The lower end of an exoskeleton's ankle strut swings on a pin in the boot and sets the strut's length. Distances are from the pin's axis.

- Pin end: a plain bush, 10 mm outside and 8 mm long, in a fork slot 8.4 mm wide. The slot's floor is 9.5 mm beyond the axis.
- Strut end: a collar with a 12 mm bore, 27 mm long. Its mouth stands at 55.5 mm in the middle setting and moves 40 mm each way. Behind the mouth there is 126 mm of free depth.
- An M4 screw can cross the collar 6 or 21 mm behind its mouth, at right angles to the fork's slot faces' common normal.
- Lengths must lock in 5 mm steps, with the collar filled at every setting.
- Load: 1.2 kN push at each step, 0.12 kN pull.
- Outdoors, in dust. Make 80 a year.

To fill the collar at the longest setting, the stud must reach 95.5 + 27 = 122.5 mm; it ends at 124. At the shortest it stands 108.5 mm behind the mouth, inside the free depth.

Cross holes of 4.1 mm at 5 mm pitch would leave under 1 mm between them. The collar's two screw places are 15 mm apart, so ten holes at 10 mm pitch give every 5 mm step. The stud's weakest section, through a hole, is about 64 mm²: 1,200 / 64 = 19 MPa.

It is turned from 7075 bar, with a centre hole so that the tailstock steadies the long 11.95 mm stud. The head stays 15 mm round and is milled to 8 mm thick for the fork, then reamed 10 mm for the bush. It ends 7 mm past the axis, 2.5 mm off the slot's floor.

The model, in CadQuery:

```python
"""Strut eye, drawn upside down: the pin's axis is X through the origin, and the stud runs toward -Z."""

from math import radians, tan
import cadquery as cq

INDEX_STEP = 5  # of the length setting: the stud has a hole at every second step, and the collar has two screw places three steps apart
EYE_HEAD = 14.5
EYE_STUD = 12
PLUG_COLLAR = 27
TRAVEL = 40  # each way


def flats(across, low, high):
    return (
        cq.Workplane("XY", origin=(0, 0, low))
        .pushPoints([(way * (across / 2 + 5), 0) for way in (1, -1)])
        .rect(10, 40)
        .extrude(high - low)
    )


PLUG_MOUTH = EYE_HEAD + 1 + TRAVEL  # over the heel pin
PLUG_SEATS = (6, 6 + 3 * INDEX_STEP)
INDEX_D = 4.1
EYE_T, EYE_D, EYE_END, EYE_BUSH = 8, 15, 7, 10
EYE_TIP = PLUG_MOUTH + TRAVEL + PLUG_COLLAR + 1.5
EYE_HOLES = [(0, -PLUG_MOUTH - PLUG_SEATS[0] - k) for k in range(-TRAVEL, TRAVEL + 3 * INDEX_STEP, 2 * INDEX_STEP)]
CENTRE_HOLE = 2.5  # deep


def centre_hole(z, way):
    """For the lathe's tailstock; it goes in toward `way` along Z."""
    return cq.Workplane(
        obj=cq.Solid.makeCone(CENTRE_HOLE * tan(radians(30)), 0, CENTRE_HOLE, cq.Vector(0, 0, z), cq.Vector(0, 0, way))
    )


stud = (
    cq.Workplane("XY", origin=(0, 0, -EYE_TIP))
    .circle((EYE_STUD - 0.05) / 2)
    .extrude(EYE_TIP - EYE_HEAD)
    .faces("<Z")
    .chamfer(1)
)
head = (
    cq.Workplane("XY", origin=(0, 0, -EYE_HEAD))
    .circle(EYE_D / 2)
    .extrude(EYE_HEAD + EYE_END)
    .faces(">Z")
    .chamfer(3)
)
eye = (
    stud.union(head)
    .cut(flats(EYE_T, 1.5 - EYE_HEAD, EYE_END))
    .cut(centre_hole(-EYE_TIP, 1))
)

eye_bore = cq.Workplane("YZ").circle(EYE_BUSH / 2).extrude(EYE_T, both=True)
index_holes = cq.Workplane("XZ").pushPoints(EYE_HOLES).circle(INDEX_D / 2).extrude(EYE_STUD, both=True)

result = eye.cut(eye_bore).cut(index_holes)
```
